- Supports a drone's swinging spray lance on its bearing and anchors the spring that lifts it.
- Datum: fork cheek's inner face, on the swing axis; X forward, Y up, heights outward, mm.
- Cheek: 2 thick, 20 hole, M3 nuts at x ±15.
- Bearing 625 (5 x 16 x 5), from 1 to 6 high, put in from the cheek's side. The axle screw's 8.5 head turns beyond it, up to 11.
- Torsion spring: axis at x 14, y −5; 2 mm wire, 22 inside. Its first coil and working leg lie at 12.5, and its straight tail crosses at 49.6, 4 above the spring's axis.
- The first coil lies over the axle screw's head. The leg sweeps below and ahead of the bearing, at least 20 from the swing axis, and presses on a roller on the lance's hub: 8 across, at x −7.5, y −41 when the lance hangs plumb.
- Spring torque: up to 0.85 N m; side force about 30 N.
- The spring must not slide off. Wet, chemical mist. 60 a year.

Bearing and spring have parallel axes 15 mm apart, and their distance sets the spring's leverage. One piece milled from 6061 fixes it.

A 19.9 mm pilot centres it in the cheek. The foot is only 8 mm high, so the spring's first coil, whose underside lies at 11.5 mm, passes over it and the axle's head; the leg runs beside the foot. The bearing's 15.99 mm seat opens toward the cheek; beyond it a 13 mm relief frees the inner ring and a 9 mm hole clears the axle's head.

The arbor is 20 mm across inside the 22 mm coil, which leaves room as the spring winds tighter. It is bored to 16.5 mm, because one fixing screw lies beneath it and a key has to reach down the bore. A 2.5 mm slot across its end, with its floor at 48.4 mm, takes the spring's tail. A 19 mm groove near the end holds a circlip that keeps the spring on.

The model, in OpenSCAD:

```openscad
// Spring boss. The swing's bearing boss carries the return spring's arbor beside its axis; the slot holds the spring's tail, and a key reaches the front screw down the bore.

$fn = 96;
EPS = 0.01;

CLEAR = 3.4;  // M3
LANCE_LEAN = 3;
FORK_T = 2;
FORK_CHEEK = 36;
FORK_HOLE = 20;
BOSS_D = 36;
BOSS_H = 6;
BOSS_SCREWS = [[15, 0], [-15, 0]];
SPRING_WIRE = 2;
SPRING_R = 12;
SPRING_PITCH = 2.3;
SPRING_TURNS = 16;
SPRING_Z = 48.5;
SPRING_BEND = 4;
ROLLER_AT = [-7.5, -41];
ROLLER_D = 8;
ARBOR_AT = [14, -5];
ARBOR_FOOT = 8;
ARBOR_D = 20;
ARBOR_BORE = 16.5;
ARBOR_H = 56;
ARBOR_SLOT = 2.5;
CIRCLIP = [19, 1.2, 1.3];  // DIN 471: groove, ring's thickness, groove's width

BOSS_OUTSIDE = FORK_HOLE / 2 - 0.05;
BOSS_INSIDE = [7.995, 6.5];  // seat of a 625 bearing

function turned(p, a) = [p.x * cos(a) - p.y * sin(a), p.x * sin(a) + p.y * cos(a)];

// The bearing, about the arbor, at which the leg leaves the coil to lie on the roller; swing counts from plumb.
function spring_start(swing) =
    let (roller = turned(ROLLER_AT, swing) - ARBOR_AT)
    atan2(roller.y, roller.x) + acos((SPRING_R + (SPRING_WIRE + ROLLER_D) / 2) / norm(roller));

SPRING_START = spring_start(LANCE_LEAN);
SPRING_SWEEP = 360 * SPRING_TURNS - SPRING_START;
SPRING_TOP = SPRING_Z + SPRING_PITCH * SPRING_SWEEP / 360;
SLOT_Y = SPRING_BEND + SPRING_WIRE / 2 + 0.05 - ARBOR_SLOT / 2;
SLOT_FLOOR = SPRING_TOP - SPRING_WIRE / 2 - 0.2 - FORK_CHEEK;
CIRCLIP_Z = ARBOR_H - 2 - CIRCLIP[2];
SPRING_BOSS_BORES = [
    [2 * BOSS_INSIDE[0], BOSS_H],
    [2 * BOSS_INSIDE[1], BOSS_H + 0.5],
    [9, ARBOR_FOOT + EPS]
];  // size and depth: the bearing's seat, relief for its inner ring, room for the axle's head

module spring_boss_outline() {
    hull() {
        circle(d = BOSS_D);
        translate(ARBOR_AT) circle(ARBOR_D / 2 + 1);
    }
}

module spigot() {
    rotate_extrude()
        polygon([
            [0, 0],
            [BOSS_OUTSIDE - 0.3, 0],
            [BOSS_OUTSIDE, 0.3],
            [BOSS_OUTSIDE, FORK_T + EPS],
            [0, FORK_T + EPS]
        ]);
}

// The arbor's outside, with the circlip's groove and a chamfered tip.
module arbor() {
    r = ARBOR_D / 2;
    groove = CIRCLIP[0] / 2;
    rotate_extrude()
        polygon([
            [0, ARBOR_FOOT - EPS],
            [r, ARBOR_FOOT - EPS],
            [r, CIRCLIP_Z],
            [groove, CIRCLIP_Z],
            [groove, CIRCLIP_Z + CIRCLIP[2]],
            [r, CIRCLIP_Z + CIRCLIP[2]],
            [r, ARBOR_H - 0.5],
            [r - 0.5, ARBOR_H],
            [0, ARBOR_H]
        ]);
}

difference() {
    union() {
        spigot();
        translate([0, 0, FORK_T])
            linear_extrude(ARBOR_FOOT - FORK_T) spring_boss_outline();
        translate(ARBOR_AT) arbor();
    }

    for (bore = SPRING_BOSS_BORES)
        translate([0, 0, -EPS]) cylinder(d = bore[0], h = bore[1] + EPS);
    // chamfer at the bearing's mouth
    translate([0, 0, -EPS])
        cylinder(r1 = BOSS_INSIDE[0] + 0.3 + EPS, r2 = BOSS_INSIDE[0], h = 0.3 + EPS);

    for (at = BOSS_SCREWS)
        translate([at.x, at.y, -EPS]) cylinder(d = CLEAR, h = ARBOR_FOOT + 2 * EPS);

    translate([ARBOR_AT.x, ARBOR_AT.y, ARBOR_FOOT])
        cylinder(d = ARBOR_BORE, h = ARBOR_H);

    // slot for the spring's tail
    translate([ARBOR_AT.x - ARBOR_D, ARBOR_AT.y + SLOT_Y - ARBOR_SLOT / 2, SLOT_FLOOR])
        cube([2 * ARBOR_D, ARBOR_SLOT, ARBOR_H]);
}
```
